Design the lid over the second joint's output screws, on the left of a robot's shoulder. Coordinates in mm: x forward from the first axis, y left from the mid-plane, z up from the floor.

The painted casting offers a flat milled rim at y = 102, with M3 threads at (x, z) = (37, 457), (89, 374) and (−35, 376). Each starts in a Ø10.5 spot face at y = 100. A square step bounds the rim behind at x = −53 and below at z = 341, with corners of R48 and R58. Above and in front the rim runs out to the surface.

The lid must continue the casting's shape: R85 round the joint at (30, 395) at the mid-plane, drawn in to R77.7 at the rim, side face at y = 116 crowned to R388, edges R14. Eight screw heads reach y = 110, up to 37.5 from the joint.

IP40, dry factory, hands and tools knock it. 1,500 a year, white.

A doubly curved lid at 1,500 a year pays for an injection mould, and white ABS takes knocks and needs no paint.

The wall is 2.5 mm. Over the screw heads the crown has fallen by 37.5² / (2 × 388) = 1.8 mm, so the inside lies near y = 111.7 and clears them by 1.7; a 4.5 mm wall would touch.

The lid sits flat on the rim. Along the step it has an end wall, also 2.5 thick, about 0.4 mm from the casting at the joint, which is too narrow for the 1 mm wire of IP4X. Inside, that wall meets the skin in R1.25; outside the edge stays sharp, so the seam lies flush.

Three bosses, Ø9.6 at the foot, reach 2 mm past the rim into the spot faces, with 0.45 mm of room all round. The screws place the lid, within 0.2 mm, by their Ø3.4 holes. The M3 heads sit at the bottom of Ø6.4 wells, out of the way. Bosses and end walls have 0.7° of draft along y, the way it leaves the mould.

The model, in CadQuery:

```python
"""Shoulder cover."""

import math
from itertools import accumulate, pairwise
import cadquery as cq

Y = cq.Vector(0, 1, 0)


def polar(radius, degrees):
    return radius * math.cos(math.radians(degrees)), radius * math.sin(math.radians(degrees))


CLEAR = {2.5: 3, 3: 3.4, 4: 4.5, 5: 5.5, 6: 6.6, 8: 9}
DRAFT = 1.2
J2_AHEAD, J2_HEIGHT = 30, 395


def across(x, z, radius, tilt):
    """The two ends of a barrel's diameter in the side view."""
    dx, dz = polar(radius, tilt)
    return x + dx, z + dz, x - dx, z - dz


DRUM_R = 110
SHOULDER_ROWS = [(DRUM_R, 190, -DRUM_R, 190, DRUM_R, DRUM_R, 0, 42, 62), (DRUM_R, 236, -DRUM_R, 246, DRUM_R, DRUM_R, 0, 42, 62),
                 (102, 270, -105, 291, 112, 68, 0.6, 31, 68), (92, 300, -91, 339, 114, 36, DRAFT, 16, 75), (94, 328, -71, 384, 115.5, 19, DRAFT, 8, 79),
                 (*across(J2_AHEAD, J2_HEIGHT, 85, -27), 116, 14, DRAFT, 6, 80)]
COVER_WALL, SIDE_SEAM, COVER_M = 2.5, 0.3, 3  # a cover lies all round on a milled rim, and its end wall stands in a milled step
COVER_BOSS = 9.6
COVER_WELL = 6.4
COVER_FILLET = COVER_WALL / 2  # inside, where the end wall meets the skin

RIM = 102  # y of the joint
COLUMN_LOW = RIM - 8
FEET = [(37, 100, 457), (89, 100, 374), (-35, 100, 376)]  # where the screws hold the cover down


def section(row, wall):
    """The twelve arcs of a section, set in by wall."""
    x0, z0, x1, z1, half, corner, *turns = row
    first, second = cq.Vector(x0, 0, z0), cq.Vector(x1, 0, z1)
    middle, along = (first + second) * 0.5, (first - second).normalized()
    depth, half, corner = (first - second).Length / 2 - wall, half - wall, max(corner - wall, 2)
    turns = [math.radians(t) for t in (*turns, 90)]
    du = [math.cos(a) - math.cos(b) for a, b in pairwise(turns)]
    dy = [math.sin(b) - math.sin(a) for a, b in pairwise(turns)]
    u, y, det = depth - corner * du[1], half - corner * dy[1], du[0] * dy[2] - du[2] * dy[0]
    radii = ((u * dy[2] - y * du[2]) / det, corner, (y * du[0] - u * dy[0]) / det)
    quarter = [(depth, 0)]
    for radius, (a, b) in zip(radii, pairwise(turns)):
        u, y = quarter[-1]
        quarter += [(u - radius * (math.cos(a) - math.cos(t)), y + radius * (math.sin(t) - math.sin(a))) for t in ((a + b) / 2, b)]
    left = quarter + [(-u, y) for u, y in quarter[-2::-1]]
    points = [middle + along * u + Y * y for u, y in left + [(u, -y) for u, y in left[-2::-1]]]
    return [cq.Edge.makeThreePointArc(*points[k:k + 3]) for k in range(0, 24, 2)]


def even(rows, count):
    """Rows at even steps, on curves that never overshoot the given rows and meet the barrel at the end along its tangent."""
    steps = [(math.dist(a[:2], b[:2]) + math.dist(a[2:4], b[2:4])) / 2 for a, b in pairwise(rows)]
    rates = [[(v - u) / h for u, v in zip(a, b)] for (a, b), h in zip(pairwise(rows), steps)]
    slopes = [rates[0], *([2 * p * q / (p + q) if p * q > 0 else 0 for p, q in zip(a, b)] for a, b in pairwise(rates)), rates[-1]]
    x0, z0, x1, z1 = rows[-1][:4]
    normal = cq.Vector(z1 - z0, x0 - x1, 0).normalized()
    ways = [normal * normal.dot(cq.Vector(*slopes[-1][k:k + 2], 0)) for k in (0, 2)]
    slopes[-1] = [ways[0].x, ways[0].y, ways[1].x, ways[1].y, 0, 0, 0, 0, 0]
    starts, out = [0, *accumulate(steps)], []
    for s in (starts[-1] * i / count for i in range(count + 1)):
        k = max(i for i in range(len(steps)) if starts[i] <= s)
        t, h = (s - starts[k]) / steps[k], steps[k]
        out.append([(1 + 2 * t) * (1 - t) ** 2 * a + t * (1 - t) ** 2 * h * p + t * t * (3 - 2 * t) * b + t * t * (t - 1) * h * q
                    for a, b, p, q in zip(rows[k], rows[k + 1], slopes[k], slopes[k + 1])])
    return out


def skin(wall=0):
    """The outer shape of the shoulder; with wall, the room inside it. Its upper end closes in half a turn about Y."""
    sections = [section(row, wall) for row in even(SHOULDER_ROWS, 40)]
    body = cq.Solid.makeLoft([cq.Wire.assembleEdges(arcs) for arcs in sections])
    arcs = sections[-1]
    half = arcs[9:] + arcs[:3]
    middle = (arcs[0].startPoint() + arcs[6].startPoint()) * 0.5
    closing = cq.Edge.makeLine(half[-1].endPoint(), half[0].startPoint())
    face = cq.Face.makeFromWires(cq.Wire.assembleEdges([*half, closing]))
    barrel = cq.Solid.revolve(face, 180, middle, middle - Y)
    return cq.Workplane(obj=body).union(cq.Workplane(obj=barrel))


def over_plan(inset):
    """The column over the cover's outline."""
    x0, x1, z0, z1 = -53 + inset, 122 - inset, 341 + inset, 500 - inset
    r0, r1 = 48 - inset, 58 - inset
    return (
        cq.Workplane("ZX", origin=(0, COLUMN_LOW, 0))
        .moveTo(z1, x1)
        .lineTo(z0 + r1, x1)
        .tangentArcPoint((z0, x1 - r1), relative=False)
        .lineTo(z0, x0 + r0)
        .tangentArcPoint((z0 + r0, x0), relative=False)
        .lineTo(z1, x0)
        .close()
        .extrude(70, taper=0.7)
    )


def turned(profile):
    """A solid of revolution about y from (radius, y)."""
    return cq.Workplane("XY").polyline(profile).close().revolve(360, (0, 0, 0), (0, 1, 0))


def cover_hollow():
    """The room under the cover's skin, up to its end wall."""
    return (
        skin(COVER_WALL)
        .intersect(over_plan(SIDE_SEAM + COVER_WALL))
        .faces("%PLANE or %CONE")
        .edges("not %LINE")
        .filter(lambda e: e.Center().y > COLUMN_LOW + 0.1)
        .fillet(COVER_FILLET)
    )


# all that lies on the link's side of the joint
under_rim = cq.Workplane("XY").box(1000, RIM + 150, 260).translate((0, (RIM - 150) / 2, 410))

r, well = CLEAR[COVER_M] / 2, COVER_WELL / 2
boss_r = COVER_BOSS / 2
boss = turned([(0, 0), (boss_r, 0), (boss_r + 30 * math.tan(math.radians(0.7)), 30), (0, 30)])
pin = turned([(0, 0), (r, 0), (r, COVER_WALL), (well, COVER_WALL), (well + 0.5, 35), (0, 35)])

outer = skin().intersect(over_plan(SIDE_SEAM))
core = under_rim.union(cover_hollow())
for foot in FEET:
    core = core.cut(boss.translate(foot))

result = outer.cut(core)
for foot in FEET:
    result = result.cut(pin.translate(foot))
```
